We need the deck that a 24 g battery sits on, on top of a palm-sized racing drone. Datum: the craft's centre, nose towards −y, millimetres.

It rests on four posts, 3.5 across and tapped M2, at (±8, −19.5) and (±5.5, 26.7). The pack is 14 wide, lies along y and mustn't sit on anything hard that sticks up. A strap 10 wide and 1.2 thick goes under the deck and up both sides of the pack, centred near y = 0, and should shift a few millimetres fore and aft for balance. A video transmitter, 14.5 wide and 13 long, is taped underneath, centred at (0, 12). The camera housing begins at y = −22.4, so stay behind that.

In a crash the pack lands on the deck with 120 N. No carbon sheet, please. 200 a year.

The deck is a beam 46.2 mm long between the post pairs. With 120 N at its middle the moment is 1,386 N mm. The strap's two slots take 4 mm from a 17.5 mm waist, so 13.5 mm carries it. At 1.5 mm thick that gives 274 MPa, against about 470 for 7075-T6. A 1 mm plate would see 616.

It is milled from sheet. The slots are 2 mm wide for the 1.2 mm strap and start at y = −9, which lets the strap shift about 4 mm before it meets the transmitter. Upper edges have a 0.3 mm chamfer; the slots' lower edges, where the strap turns, need smoothing.

The post holes are countersunk for M2 heads 3.8 across. A 4 mm bore, 0.2 deep, runs on above each cone, so the head's rim sinks flush and can't dent the pack. The slots are 11.4 apart, which keeps the deck narrow, but the strap then folds outwards under the pack's lower edges. The plate widens to about 22 mm at the front posts and ends at y = −22.3.

The part in build123d (millimetres):

```python
"""Top plate."""

from build123d import *

TOP_T = 1.5
FRONT_POST, REAR_POST = (8, -19.5), (5.5, 26.7)
POSTS = [(side * x, y) for x, y in (FRONT_POST, REAR_POST) for side in (-1, 1)]
M2 = 2
M2_CLEAR = 2.2
TOP_FRONT = -22.3
TOP_OUTLINE = [(9.3, TOP_FRONT, 1), (10.7, -21.2, 1), (11.3, -17.5, 1.5), (9.2, -13.9, 1.5), (8.6, 10.6, 1.5), (10.2, 13, 1.5),
               (8.3, 28.3, 1), (5.7, 29.9, 1), (3, 28.7, 2)]
TOP_CHAMFER = 0.3
SLOT_X, SLOT_Y, SLOT_LENGTH, SLOT_WIDTH = 5.7, 0.3, 18.6, 2
SUNK_H = 1.2
SINK_D = 4                                  # the countersink runs on as a bore round the rim of the screw's head, so the head lies flush
SINK_DEPTH = SUNK_H + M2 / 2                # to the cone's point


def rounded_face(corners):
    """A face through corners (x, y, radius)."""
    with BuildSketch() as face:
        with BuildLine():
            FilletPolyline(*[c[:2] for c in corners], radius=[c[2] for c in corners], close=True)
        make_face()
    return face.sketch


def both_sides(half):
    return half + [(-x, y, r) for x, y, r in reversed(half)]


outline = rounded_face(both_sides(TOP_OUTLINE))
with BuildPart() as plate:
    extrude(outline, TOP_T, dir=(0, 0, 1))
    with BuildSketch():
        with Locations((-SLOT_X, SLOT_Y), (SLOT_X, SLOT_Y)):
            SlotOverall(SLOT_LENGTH, SLOT_WIDTH, rotation=90)
    extrude(amount=TOP_T, mode=Mode.SUBTRACT)
    chamfer(plate.edges().group_by(Axis.Z)[-1], TOP_CHAMFER)
    rim = SINK_DEPTH - SINK_D / 2
    with Locations(*[(x, y, TOP_T) for x, y in POSTS]):
        Hole(SINK_D / 2, depth=rim)
    with Locations(*[(x, y, TOP_T - rim) for x, y in POSTS]):
        CounterSinkHole(M2_CLEAR / 2, SINK_D / 2, counter_sink_angle=90)

result = plate.part
```
